One upright member carries a robot's shoulders on its lift; 400 a year. Heights are from the floor with the lift at its zero, x from the middle. Its flat back bolts to four rail carriages centred at x ±36, heights 505 and 615, each with M4 threads on a 26 mm square; to a lift nut block with M6 threads at x ±14, heights 553 and 567; and, through a 4 mm plate, to the shoulder frame, with M6 threads at x ±11, height 1,047, and on the middle at 980 and 1,010. The frame's top is at 1,060. A computer hangs on the front by four M4 screws at x ±40, heights 718 and 862, and a cable clip on the right side at height 600. With loads held ahead the arms bend it by about 120 N m, and when both swing they can twist it by 180 N m.

Twist decides the section. Over the 400 mm from the carriages to the top screws, 180 N m turns a 120 × 10 mm flat plate by more than 4°, which the hands would show as several centimetres. A closed 120 × 40 × 5 box turns about 0.15°, leaving its holes out of account. Bending is mild: 120 N m gives some 6 MPa.

Box section in 6061-T6 is a stock item, so the spine is sawn to 590 mm, from height 470 to the frame's top. The carriages need a flat seat, so 0.5 mm is milled off the back, which leaves 4.5 mm there.

All screws to carriages, nut block and frame sit inside the box, with their heads on the back wall. The front wall has a 9 mm hole opposite each M4 and an 11 mm hole opposite each M6, for the screw and its key to pass. The computer's four threads and the clip's are tapped straight into the 5 mm walls.

The part in build123d (millimetres):

```python
"""Spine. Its back is faced flat for the rails' blocks."""

from collections import namedtuple
from build123d import *

X = Vector(1, 0, 0)
Y = Vector(0, 1, 0)
LEFT, RIGHT = 1, -1  # the robot's own sides
SHOULDER_Z = 1108
SWING_SEAM = 48  # the seam of the arm's first joint, under the shoulder's height
SEAM = 0.5  # between two links
CLEAR = {2: 2.4, 2.5: 2.9, 3: 3.4, 4: 4.5, 5: 5.5, 6: 6.6}
PITCH = {2: 0.4, 2.5: 0.45, 3: 0.5, 4: 0.7, 5: 0.8, 6: 1, 8: 1.25, 10: 1.5, 12: 1.75}
SUNK_HEAD = 2.24  # ISO 10642 head over its thread
COLUMN_Y = (-16, 64)
RAIL_X = 36
RAIL_HEIGHT = 28
BLOCK_Z = (505, 615)
BLOCK_HOLES = 26
NUT_BLOCK = (50, 30)
NUT_Z = 545
NUT_BOLTS = (28, 14)
SPINE, SPINE_LOW, SPINE_SKIM, ACCESS = (120, 40, 5), 470, 0.5, {4: 9, 6: 11}  # a box, for the arms' twist; the holes that its screws are driven through
BEAM = 25
BEAM_BOLTS = (-11, 11)
KNEE_BOLTS = (980, 1010)
COMPUTER_Z = 790
COMPUTER_EARS = (80, 144)
SPINE_CLIP = (-70, 600, 20)


def outline(plane, points):
    """A closed sketch through (u, v) or (u, v, corner radius)."""
    with BuildSketch() as sketch:
        with BuildLine():
            Polyline(*[p[:2] for p in points], close=True)
        make_face()
        for u, v, radius in (p for p in points if len(p) == 3):
            fillet(sketch.vertices().sort_by_distance((u, v, 0))[0], radius)
    return plane * sketch.sketch


def rectangle(xs, ys, radius=0):
    return [(x, y, radius) if radius else (x, y) for x, y in ((xs[0], ys[0]), (xs[1], ys[0]), (xs[1], ys[1]), (xs[0], ys[1]))]


def about(middle, size):
    return middle - size / 2, middle + size / 2


def plan(z=0):
    return Plane.XY.offset(z)


def spun(at, way, points):
    """A round body from (radius, height) points, standing at a place and pointing a way."""
    with BuildPart() as body:
        revolve(outline(Plane.XZ, points), Axis.Z)
    return body.part.moved(Plane(at, z_dir=way).location)


def grid(width, depth):
    return [(u * width / 2, v * depth / 2) for u in (-1, 1) for v in (-1, 1)]


Bore = namedtuple("Bore", "at way d depth thread sink reamed fine", defaults=(0, 0, False, 0))


def tapped_through(at, way, size, depth, fine=0):
    return Bore(Vector(at), Vector(way), size - (fine or PITCH[size]), depth, (size, depth), fine=fine)


def passing(at, way, size, depth, sunk=None):
    """A clearance hole; with sunk, countersunk for a head that lies so far under the surface."""
    return Bore(Vector(at), Vector(way), CLEAR[size], depth, 0, 0 if sunk is None else size * SUNK_HEAD + 2 * sunk)


def drilled(holes):
    """What drill, tap and countersink take away."""
    bodies = []
    for hole in holes:
        r = hole.d / 2
        mouth = [(r, -1)]
        if hole.thread:
            size, depth = hole.thread
            mouth = [(size / 2, -1), (size / 2, depth), *([(r, depth)] if depth < hole.depth else [])]
        elif hole.sink:
            mouth = [(hole.sink / 2 + 1, -1), (r, hole.sink / 2 - r)]
        end = [] if hole.thread and hole.thread[1] >= hole.depth else [(r, hole.depth)]
        bodies.append(spun(hole.at, hole.way, [(0, -1), *mouth, *end, (0, hole.depth + r * 0.6)]))
    return bodies


BEAM_TOP = SHOULDER_Z - SWING_SEAM - SEAM / 2
WEB_Y = COLUMN_Y[0] - RAIL_HEIGHT  # the spine's back, on the rails' blocks
WEB_INSIDE, SPINE_FRONT = WEB_Y + SPINE_SKIM - SPINE[2], WEB_Y + SPINE_SKIM - SPINE[1]


def plate(plane, points, thickness, windows=(), holes=()):
    """A flat piece from its outline, with windows and drilled holes."""
    with BuildPart() as part:
        extrude(outline(plane, points), amount=thickness, dir=plane.z_dir)
        for window in windows:
            extrude(outline(plane, window), amount=thickness, dir=plane.z_dir, mode=Mode.SUBTRACT)
        add(drilled(holes), mode=Mode.SUBTRACT)
    return part.part


def nut_block_bolts():
    return [(x, NUT_Z + NUT_BLOCK[1] / 2 + z) for x, z in grid(*NUT_BOLTS)]


def block_bolts():
    return [(side * RAIL_X + u, z + v) for side in (RIGHT, LEFT) for z in BLOCK_Z for u, v in grid(BLOCK_HOLES, BLOCK_HOLES)]


def computer_bolts():
    return [(x, COMPUTER_Z + z) for x, z in grid(*COMPUTER_EARS)]


def shoulder_bolts():
    """Through the spine and the 4 mm plate, into the shoulder frame."""
    return [(x, BEAM_TOP - BEAM / 2) for x in BEAM_BOLTS] + [(0, z) for z in KNEE_BOLTS]


def spine_bolts():
    return {4: block_bolts(), 6: nut_block_bolts() + shoulder_bolts()}


def spine_holes():
    wall = SPINE[2]
    return ([passing((x, WEB_Y, z), -Y, size, wall) for size, places in spine_bolts().items() for x, z in places]
            + [Bore(Vector(x, SPINE_FRONT, z), Y, ACCESS[size], wall) for size, places in spine_bolts().items() for x, z in places]
            + [tapped_through((x, SPINE_FRONT, z), Y, 4, wall) for x, z in computer_bolts()] + [tapped_through((-SPINE[0] / 2, *SPINE_CLIP[:2]), X, 4, wall)])


width, _, wall = SPINE
hollow = rectangle(about(0, width - 2 * wall), (SPINE_FRONT + wall, WEB_INSIDE))

result = plate(plan(SPINE_LOW), rectangle(about(0, width), (SPINE_FRONT, WEB_Y)), BEAM_TOP - SPINE_LOW, [hollow], spine_holes())
```
